- Clamps a copper block, 83 x 57 x 5 mm with R3 corners, onto a processor lid in dielectric liquid. The 53 x 42 mm boiling pad on top stays open and must survive being laid face down.
- Datum: lid centre; block's underside is z = 0.
- Four M2.5 screws stand 4 mm out of the block's top at (±37.25, ±18).
- Nuts with 6 mm shanks at (0, ±34), (47, -34), (-47, 34). Their 9.2 mm washers bear at z = 9, 325 N each. A 6.8 mm wire ring on each shank, at z = 1.7, keeps it captive; nuts must lift 4 mm.
- Guide posts: 7.0 mm at (-47, -34), 8.0 mm at (47, 34); one way only.
- Hooks, 55 wide and 3 high, reach 0.8 mm into end faces 108 mm apart, on ledges at z = 4.5.
- Room: 110 x 80 mm, z = 0.5 to 15.
- Mass under 120 g; 1,000 a year.

The mass limit points to aluminium: this shape weighs 96 g in 6061-T6 and over three times that in copper. I mill it from plate and nickel plate it, so that no bare aluminium touches the block.

The plate is 8 mm thick, from z = 1 to the washer seats at z = 9. A recess 4 mm deep takes the block with 0.4 mm a side. A 69 x 49 mm window opens over the pad, and a 3 mm rim round it stiffens the frame. The pad lies deep in the window, so a flat bench can't touch it. The rim's ends also give the blind M2.5 threads their depth.

Each nut hole is 6.3 mm, counterbored to 7.8 mm from below. The counterbore is 6 mm deep, so the ring meets its floor after 4.9 mm of lift. Guide holes of 7.5 and 8.5 mm stop the plate going on reversed. The larger leaves only 0.75 mm to the edge, which I accept because it carries no clamp load. The end grooves are 1 mm deep with R10 ends, to suit a T-slot cutter.

CAD program (CadQuery, mm):

```python
"""Frame. Stiff plate with a raised rim round the boiling window; the underside is z = 0."""

import cadquery as cq

FRAME_L, FRAME_W, FRAME_T, FRAME_R = 108, 78, 8, 0.5
RIM_L, RIM_W, RIM_H, RIM_R = 80, 58, 3, 2
WINDOW_L, WINDOW_W, WINDOW_R = 69, 49, 2
EDGE_BREAK = 0.2
RECESS_DEPTH, RECESS_PLAY = 4, 0.8  # takes the spreader
CARRIER_GRIP = 4.5  # from the contact face to the ledge that the hooks catch
GROOVE_L, GROOVE_H, GROOVE_DEPTH, GROOVE_R = 56, 3.5, 1, 10
MOUNT_X, MOUNT_Y = 47, 34
NUT_PLACES = [(0, -MOUNT_Y), (0, MOUNT_Y), (MOUNT_X, -MOUNT_Y), (-MOUNT_X, MOUNT_Y)]  # in tightening order
GUIDE_HOLES = {(-MOUNT_X, -MOUNT_Y): 7.5, (MOUNT_X, MOUNT_Y): 8.5}  # the large post can't enter the small hole
NUT_HOLE_D, COUNTERBORE_D, COUNTERBORE_DEPTH = 6.3, 7.8, 6
SPREADER_L, SPREADER_W, SPREADER_T, SPREADER_R = 83, 57, 5, 3
SCREW_D = 2.5
SCREW_PITCH = 0.45
SCREW_Y = 18
TAP_DEPTH, CORE_DEPTH = 4.8, 5.5
FRAME_H = FRAME_T + RIM_H
RECESS_L, RECESS_W, RECESS_R = SPREADER_L + RECESS_PLAY, SPREADER_W + RECESS_PLAY, SPREADER_R + RECESS_PLAY / 2
LEDGE_H = CARRIER_GRIP - (SPREADER_T - RECESS_DEPTH)
SCREW_X = (RIM_L + WINDOW_L) / 4
SCREW_PLACES = [(x, y) for x in (-SCREW_X, SCREW_X) for y in (-SCREW_Y, SCREW_Y)]
GROOVE_X = FRAME_L / 2 + GROOVE_R - GROOVE_DEPTH


def rounded_block(length, width, height, radius, z=0):
    """Block with rounded upright edges, standing on the height z."""
    return (
        cq.Workplane("XY", origin=(0, 0, z))
        .box(length, width, height, centered=(True, True, False))
        .edges("|Z")
        .fillet(radius)
    )


def pins(places, diameter, height, z=0):
    """Upright cylinders that cut the holes, standing on the height z."""
    return cq.Workplane("XY", origin=(0, 0, z)).pushPoints(places).circle(diameter / 2).extrude(height)


frame = (
    rounded_block(FRAME_L, FRAME_W, FRAME_T, FRAME_R)
    .cut(pins(NUT_PLACES, NUT_HOLE_D, FRAME_T))
    .cut(pins(NUT_PLACES, COUNTERBORE_D, COUNTERBORE_DEPTH))
)
for place, diameter in GUIDE_HOLES.items():
    frame = frame.cut(pins([place], diameter, FRAME_T))
frame = frame.faces("<Z or >Z").edges().chamfer(EDGE_BREAK)

frame = (
    frame.union(rounded_block(RIM_L, RIM_W, RIM_H, RIM_R, FRAME_T))
    .cut(rounded_block(WINDOW_L, WINDOW_W, FRAME_H, WINDOW_R))
    .faces(">Z")
    .edges()
    .chamfer(EDGE_BREAK)
)

frame = (
    frame.cut(rounded_block(RECESS_L, RECESS_W, RECESS_DEPTH, RECESS_R))
    .cut(pins(SCREW_PLACES, SCREW_D - SCREW_PITCH, CORE_DEPTH, RECESS_DEPTH))
    .cut(pins(SCREW_PLACES, SCREW_D, TAP_DEPTH, RECESS_DEPTH))
)

grooves = (
    cq.Workplane("XY", origin=(0, 0, LEDGE_H))
    .pushPoints([(-GROOVE_X, 0), (GROOVE_X, 0)])
    .slot2D(GROOVE_L + 2 * GROOVE_R, 2 * GROOVE_R, 90)
    .extrude(GROOVE_H)
)

result = frame.cut(grooves)
```
